Four solar return leads, 10 A each, have to meet one 40 A cable in a single piece of metal, 30,000 a year. It sits in an insulating housing whose ribs grip a block 10 mm wide and 45 long, and whose cover leaves 14.2 of height. Seen from the middle of the housing, the leads come in on one long side at 10.5 and 18 to either side, and the cable leaves the other at the centre, all with axes 6.5 above the floor. The wires end in ferrules, about 2.4 mm thick as clamped for the 2.5 mm² leads and 4.4 for the 10 mm² cable. They are wired by hand at a bench, from the front.

The piece is a plain block, so I saw it from 10 x 14 mm brass bar at 45 mm and spend nothing on tooling. Free-cutting brass drills and taps quickly, and tin keeps the contacts clean.

Each wire gets a cross bore, 4.5 mm for the leads and 5.5 for the cable, and an M4 clamping screw from the front. Above the bores at least 4.75 mm of thread remains, nearly seven pitches, enough for firm tightening. The closest bores are 7.5 apart and keep 3 mm of metal between them.

Current is no worry. From each end 20 A runs to the middle, where the bore and the screw hole leave (10 - 4) x 4.75 in front of the bore and 10 x 3.75 behind it, together 66 mm², or 0.3 A/mm². The size comes from the wires and screws. The cross bores go right through and the screw holes open into them, so all are simple to drill and to clear of chips. The screw holes stop at the axis of the bores, 7.5 mm deep from the front. That leaves 4.25 mm of solid brass under the leads and 3.75 under the cable for the screws to press against.

The part in FreeCAD (millimetres):

```python
"""Negative link. Brass bar with a wire bore and an M4 clamping screw for each lead"""

import FreeCAD as App
import Part
from FreeCAD import Vector

RIB = 1.5
SPOUT_Z = 8
INLETS = (18, 10.5, -10.5, -18)
LINK_W, LINK_H, LINK_L, INLET_D, OUTLET_D = 10, 14, 45, 4.5, 5.5

link = Part.makeBox(LINK_W, LINK_L, LINK_H, Vector(-LINK_W / 2, -LINK_L / 2, 0))
for y in (*INLETS, 0):
    z = SPOUT_Z - RIB
    bore = Part.makeCylinder((INLET_D if y else OUTLET_D) / 2, LINK_W,
                             Vector(-LINK_W / 2, y, z), Vector(1, 0, 0))
    screw = Part.makeCylinder(2, LINK_H, Vector(0, y, z))
    link = link.cut(bore).cut(screw)

result = link
Part.show(result)
```
